Near its tool end, a robot's lifting shaft is joined to two guide rods that rise and fall with it. The shaft turns; the rods do not. This plate joins the three.

Datum: the shaft's axis. The shaft is Ø40 and carries a sealed 6908 bearing, Ø62 × 12 mm, held on it by circlips whose lugs reach Ø50. The rods are Ø16 with M8 threads in their lower ends, and stand 87 mm behind the shaft, 60 mm to either side. Rods and bearing both come from above. The rods alone fix the plate's height, so the bearing must not be clamped endwise.

When the arms fold, the plate passes the robot's column: keep everything within 140 mm of the shaft. Allow 500 N sideways from the shaft. Zero positions are gauged from the plate, so the three axes must be parallel. Indoors; 300 a year.

Three parallel seats decide this part. I mill it from a 6061-T6 block and bore all three from above in one set-up.

The outline follows the load: a round nose of 38 mm radius about the bearing, flaring in straight lines to a back 150 mm wide that holds the rods. The wall round the bearing is 7 mm. The rear corners lie 130 mm from the shaft, inside the 140 mm limit.

At 24 mm thickness the bearing seat can be 17 mm deep. The 12 mm ring stands 1 mm off its floor and has 4 mm above it, so it floats while the rods fix the height. The Ø56 eye below clears the circlip's lugs.

Each rod sits 8 mm deep in a fitted seat. Its M8 screw comes from below, with the head sunk 9 mm so that the underside stays flat, and 7 mm of metal is left between head and rod.

The model, in build123d:

```python
"""Tie plate."""

import math
from dataclasses import dataclass
from build123d import *

LEAD_IN = 0.5
PITCH = {3: 0.5, 4: 0.7, 5: 0.8, 6: 1, 8: 1.25, 10: 1.5, 12: 1.75}
CLEAR = {3: 3.4, 4: 4.5, 5: 5.5, 6: 6.6, 8: 9, 10: 11}
COUNTERBORE = {4: 8, 5: 10, 6: 11, 8: 14, 10: 18}
ROD_D, ROD_X, ROD_Y = 16, 87, 60  # from the shaft
TIE_BEARING = (40, 62, 12, 46.5)
TIE_T, TIE_NOSE_R, TIE_X, TIE_W, TIE_ROD_SEAT, TIE_BEARING_Z = 24, 38, (64, 106), 150, 8, 8


def pair(x, y):
    return [(x, -y), (x, y)]


def facing(point, way):
    """A place on a face, its z pointing out of the metal."""
    return Plane(origin=point, z_dir=way).location


def above(z, points=((0, 0),)):
    return [facing((x, y, z), (0, 0, 1)) for x, y in points]


def below(z, points=((0, 0),)):
    return [facing((x, y, z), (0, 0, -1)) for x, y in points]


@dataclass(frozen=True)
class Holes:
    """Like holes. kind: drill, tap, ream, spot (a flat floor), recess (milled) or seat (H7, with a lead-in).
    head: a counterbore's diameter and depth, or a countersink's diameter alone."""
    kind: str
    d: float
    depth: float
    places: list
    through: bool = False
    head: tuple = ()
    fine: float = 0

    @property
    def pitch(self):
        return self.fine or PITCH[self.d]

    @property
    def drilled(self):
        """Diameter and depth of the drill that goes ahead."""
        if self.kind == "tap":
            return round(self.d - self.pitch + 0.01, 1), self.depth + 3 * self.pitch
        return (self.d - 0.15, self.depth + 1.5) if self.kind == "ream" else (self.d, self.depth)

    def seats(self, lift=0):
        """Where the heads of the screws bear."""
        return [place * Pos(0, 0, lift - (self.head[1] if len(self.head) == 2 else 0)) for place in self.places]

    def profile(self):
        r, end = self.d / 2, -self.depth - (1 if self.through else 0)
        if len(self.head) == 2:
            mouth = [(self.head[0] / 2, 2), (self.head[0] / 2, -self.head[1]), (r, -self.head[1])]
        elif self.head or self.kind == "seat":
            wide = self.head[0] / 2 if self.head else r + LEAD_IN
            mouth = [(wide, 0), (r, r - wide)]
        else:
            mouth = [(r, 2)]
        floor = [(r, end), (0, end)]
        if self.kind in ("drill", "tap", "ream") and not self.through:
            core, deep = self.drilled[0] / 2, -self.drilled[1]
            floor = [(r, end)] + ([(core, end), (core, deep)] if core < r else []) + [(0, deep - core * math.tan(math.radians(20)))]
        return [(0, mouth[0][1])] + mouth + floor


def screw_holes(size, depth, places, sunk=0):
    return Holes("drill", CLEAR[size], depth, places, True, (COUNTERBORE[size], sunk) if sunk else ())


def outline(points, plane=Plane.XZ):
    """A closed half section or profile, to revolve or extrude."""
    return Face(Wire.make_polygon([plane.from_local_coords(point) for point in points]))


def cut_holes(*groups):
    for holes in groups:
        cutter = Solid.revolve(outline(holes.profile()), 360, Axis.Z)
        add([cutter.moved(place) for place in holes.places], mode=Mode.SUBTRACT)


RODS = pair(ROD_X, ROD_Y)
TIE_SEAT = Holes("seat", TIE_BEARING[1], TIE_T - TIE_BEARING_Z + 1, above(TIE_T))  # the outer ring floats
TIE_EYE = Holes("recess", 56, TIE_T - TIE_SEAT.depth, above(TIE_T - TIE_SEAT.depth), True)
TIE_ROD_SEATS = Holes("seat", ROD_D, TIE_ROD_SEAT, above(TIE_T, RODS))
TIE_ROD_BOLTS = screw_holes(8, TIE_T - TIE_ROD_SEAT, below(0, RODS), 9)


def tie_outline():
    """A round nose that flares to a straight back."""
    nose, x, half = TIE_NOSE_R, TIE_X, TIE_W / 2
    turn = math.atan2(half, x[0]) + math.acos(nose / math.hypot(x[0], half))
    tangent = (nose * math.cos(turn), nose * math.sin(turn))
    with BuildSketch() as plate:
        with BuildLine():
            Polyline((tangent[0], -tangent[1]), (x[0], -half), (x[1], -half), (x[1], half), (x[0], half), tangent)
            ThreePointArc(tangent, (-nose, 0), (tangent[0], -tangent[1]))
        make_face()
        fillet([v for v in plate.vertices() if v.X > 0], 2)
    return plate.sketch


with BuildPart() as plate:
    extrude(tie_outline(), amount=TIE_T)
    cut_holes(TIE_SEAT, TIE_EYE, TIE_ROD_SEATS, TIE_ROD_BOLTS)

result = plate.part
```
